A torque tube behind a press brake's ram keeps it level, and toward each end of the tube two of these arms, one on either side of a 40 mm thick link, connect the two; we need 600 a year. Each arm sits on a seat turned to 267.9 mm on the 273 mm steel tube and holds a 40 mm link pin 400 mm from the tube's axis and parallel to it; the pin's flange lies against one arm of each pair and is held by an M8 screw, 33 mm from the pin's axis toward the tube. Work of 250 kN at 600 mm off centre puts 83 kN into a link, so each arm takes 42 kN across its tip, up or down, while it swings through 17 degrees.

The arm is a cantilever loaded at its tip, so it should be deep at the tube and slim at the pin. I cut it from 25 mm S355 plate, which welds to the tube.

- **Taper:** straight flanks join a 166.5 mm radius round the tube to a 45 mm radius round the pin. At 250 mm from the tube's axis the arm is 190 mm deep and sees 41,700 × 150 / (25 × 190² / 6) = 42 MPa. At 166 mm it is 244 mm deep and sees 39 MPa, so the metal is evenly used.
- **Tube bore:** at 268 mm it slips over the seat with 0.1 mm of play. The 32.5 mm ring round it gives the weld a broad base.
- **Pin hole:** bearing pressure is 41,700 / (40 × 25) = 42 MPa, and 25 mm of metal lies beyond the hole.
- **M8 thread:** only one arm of each pair uses it, but all have it, so there is one part to make and stock.

The model, in build123d:

```python
"""Swing arm."""

import math
from build123d import *

UP = (0, 0, 1)
LOW = (Align.CENTER, Align.CENTER, Align.MIN)
CUT = Mode.SUBTRACT


def polar(radius, degrees):
    return radius * math.cos(math.radians(degrees)), radius * math.sin(math.radians(degrees))


TUBE_D = 273
TUBE_SEAT_D = 268
SWING_ARM = 400
CHEEK_T = 25
PIN_D = 40
PIN_SCREW = 33


def on(points, out, across=None):
    """Places at the points, with z along out and x along across."""
    return [Location(Plane(origin=p, z_dir=out, x_dir=across)) for p in points]


def rods(points, way, d, length, mode=Mode.ADD):
    with Locations(*on(points, way)):
        Cylinder(d / 2, length, align=LOW, mode=mode)


def disc(d, z0, z1, mode=Mode.ADD):
    rods([(0, 0, z0)], UP, d, z1 - z0, mode)


def drilled(points, way, d, depth):
    rods(points, way, d, depth, CUT)


def outline(corners):
    """A face from corners (u, v), or (u, v, radius) where one is rounded."""
    with BuildSketch(mode=Mode.PRIVATE) as shape:
        with BuildLine():
            Polyline(*[c[:2] for c in corners], close=True)
        make_face()
        for u, v, radius in [c for c in corners if len(c) == 3]:
            fillet(shape.vertices().sort_by_distance((u, v, 0))[0], radius)
    return shape.sketch


def belt_shape(r1, r2, span):
    """Two circles, at 0 and at span along u, and their common tangents."""
    lean = 90 - math.degrees(math.asin((r1 - r2) / span))
    (a, b), (c, d) = polar(r1, lean), polar(r2, lean)
    with BuildSketch(mode=Mode.PRIVATE) as shape:
        with BuildLine():
            Line((a, b), (span + c, d))
            ThreePointArc((span + c, d), (span + r2, 0), (span + c, -d))
            Line((span + c, -d), (a, -b))
            ThreePointArc((a, -b), (-r1, 0), (a, b))
        make_face()
    return shape.sketch


def prism(axis, section, span, mode=Mode.ADD):
    """Extrudes a section along an axis. It is drawn in (y, z) for X, (x, z) for Y and (x, y) for Z."""
    a, b = sorted(span) if isinstance(span, tuple) else (-span / 2, span / 2)
    plane = {"X": Plane.YZ.offset(a), "Y": Plane.XZ.offset(-b), "Z": Plane.XY.offset(a)}[axis]
    extrude(plane * (outline(section) if isinstance(section, list) else section), amount=b - a, dir=plane.z_dir, mode=mode)


with BuildPart() as arm:
    prism("Z", belt_shape(TUBE_D / 2 + 30, 45, SWING_ARM), CHEEK_T)
    disc(TUBE_SEAT_D, -CHEEK_T, CHEEK_T, CUT)
    drilled([(SWING_ARM, 0, -CHEEK_T / 2)], UP, PIN_D, CHEEK_T)
    drilled([(SWING_ARM - PIN_SCREW, 0, -CHEEK_T / 2)], UP, 8, CHEEK_T)

result = arm.part
```
